Two toothed belts run on the outside of a robot's scrubbing deck, close to a wheel that throws up water and grit. Cover them, so that no fingers, hair or string get in.

The cover sits on a flat plate. Datum is the front roller's axis on that plate's outer face: x rearward, z up, y outward, mm. Large pulleys with their belts are 44 across, at x 0 and 74. Small ones are 15 across at (-48.8,68.5) and (-4.1,68.5), and move 1.4 either way along their belts for tension. The front belt joins the front pair, the rear belt the others. Shaft ends stand out to y 18. The plate has M4 threads at (37,-17) and (37,72).

The floor can rise to z -28, and the robot's floor plate comes down to z 92. The cover comes off only for belt changes. 3,000 a year.

A deep tray that follows the belts is a natural moulding. I use glass-filled nylon with 2 mm walls, because the guard hangs low beside a wheel and will be struck. One degree of draft lets it leave the mould.

It is 22 mm deep. Less the 2 mm crown, that leaves 20 mm inside, 2 mm beyond the shaft ends. In outline it leans forward at the top to the small pulleys and is rounded below about the two large pulleys. The room above the floor is short, so the walls stand close, about 0.8 mm under the belts. That is the price of keeping the lower edge at z = -25.

The floor doesn't limit the front wall, so it stands 2 mm off the front belt. That puts the outline's lower front corner at x = -235 in the model. With the corner at x = -233 the gap would be about 0.5 mm. The screw holes let the cover shift 0.25 mm, which would leave 0.25 mm for moulding scatter and knocks, so the belt could rub on the wall. The tightest places are now about 0.8 mm, under the belts and at the sloping rear wall, and the same shift leaves about 0.5 mm there.

Both screws must lie outside the belts. The lower one sits in a notch between the large pulleys, on a small web. The upper one has a round ear beside the sloping rear wall. Both lugs are 2.5 mm thick and lie flat on the plate, so the screws don't bend them.

The model, in build123d:

```python
"""Belt guard. Drawn as the brief's (x, z), but with the front roller's axis at (-220, 46). Its rim is on the model's z = 0 and its crown below: the brief's y runs along -z."""

import math
from build123d import *

Z = Vector(0, 0, 1)
CUT = Mode.SUBTRACT
DRAFT = 1
CLEAR = {3: 3.4, 4: 4.5, 5: 5.5, 6: 6.6, 8: 9}  # clearance holes by thread
ROLLER_XS = (-220, -146)
END_Y = 208
END_T = 6
END_OUT = END_Y + END_T
BELT_Y = 221
BELT_W = 9
DRIVE_TOP, GUARD_FOOT, GUARD_SCREWS, GUARD_DEPTH = 136, 21, [(sum(ROLLER_XS) / 2, 29), (-183, 118)], BELT_Y + BELT_W + 6 - END_OUT


def top(z=0):
    """Plan at height z: outlines are (x, y)."""
    return Plane.XY.offset(z)


def arcs(outline, inset=0, most=None):
    """The lines and arcs round corners (u, v, radius), each as start, apex, end and weight."""
    points = [Vector(p[0], p[1]) for p in outline]
    hand = math.copysign(1, sum(a.cross(b).Z for a, b in zip(points, points[1:] + points[:1])))
    corners = []
    for k, p in enumerate(points):
        a, b = (p - points[k - 1]).normalized(), (points[(k + 1) % len(points)] - p).normalized()
        turn = math.atan2(a.cross(b).Z, a.dot(b))
        p = p + Z.cross(a + b) * (hand * inset / (1 + a.dot(b)))
        r = outline[k][2] if len(outline[k]) > 2 else 0
        reach = r and max(max(r - inset * math.copysign(1, turn * hand), 0.4) * math.tan(abs(turn) / 2), most or 0)
        corners.append((p - a * reach, p, p + b * reach, math.cos(turn / 2)))
    pieces = []
    for corner, following in zip(corners, corners[1:] + corners[:1]):
        pieces += [corner, (corner[2], (corner[2] + following[0]) / 2, following[0], 1)]
    return [c for c in pieces if (c[0] - c[2]).length > 1e-6]


def wire(ring):
    return Wire([Edge.make_line(a, c) if w > 1 - 1e-9 else Edge.make_three_point_arc(a, ((a + c) / 2 + b * w) / (1 + w), c) for a, b, c, w in ring])


def prism(plane, outline, depth, draft=0, inset=0):
    """An outline drawn out from its plane, narrowing by draft."""
    first = wire(arcs(outline, inset))
    if not draft:
        return plane * Solid.extrude(Face(first), Z * depth)
    last = Pos(0, 0, depth) * wire(arcs(outline, inset + abs(depth) * math.tan(math.radians(draft))))
    return plane * Solid.make_loft([first, last], ruled=True)


def peg(at, way, d, length, draft=0):
    """A round pin from at along way, narrowing by draft."""
    plane = Plane(at, z_dir=way)
    if draft:
        return Solid.make_cone(d / 2, d / 2 - length * math.tan(math.radians(draft)), length, plane)
    return Solid.make_cylinder(d / 2, length, plane)


def pad(plane, outline, depth, draft=0, inset=0, mode=Mode.ADD):
    add(prism(plane, outline, depth, draft, inset), mode=mode)


def pocket(plane, outline, depth, draft=0, inset=0):
    pad(plane, outline, depth, draft, inset, CUT)


def bosses(plane, spots, d, depth, draft=0, mode=Mode.ADD):
    add([peg(plane.from_local_coords(tuple(s[:2])), plane.z_dir * math.copysign(1, depth), d, abs(depth), draft) for s in spots], mode=mode)


def holes(plane, spots, d, depth, draft=0):
    bosses(plane, spots, d, depth, draft, CUT)


(x, _), ear = GUARD_SCREWS
notch = [(x - 20, GUARD_FOOT, 16), (x, GUARD_FOOT + 20, 7), (x + 20, GUARD_FOOT, 16)]
outline = [(-235, GUARD_FOOT, 24), *notch, (-77, GUARD_FOOT, 24.5), (-215, DRIVE_TOP, 22), (-310, DRIVE_TOP, 22)]
with BuildPart() as guard:
    pad(top(), [(x - 22, GUARD_FOOT + 1), (x + 22, GUARD_FOOT + 1), (x, GUARD_FOOT + 22)], -2.5)
    bosses(top(), [ear], 20, -2.5)
    pad(top(), outline, -GUARD_DEPTH, DRAFT)
    pocket(top(), outline, 2 - GUARD_DEPTH, DRAFT, inset=2)
    holes(top(), GUARD_SCREWS, CLEAR[4], -2.5)

result = guard.part
```
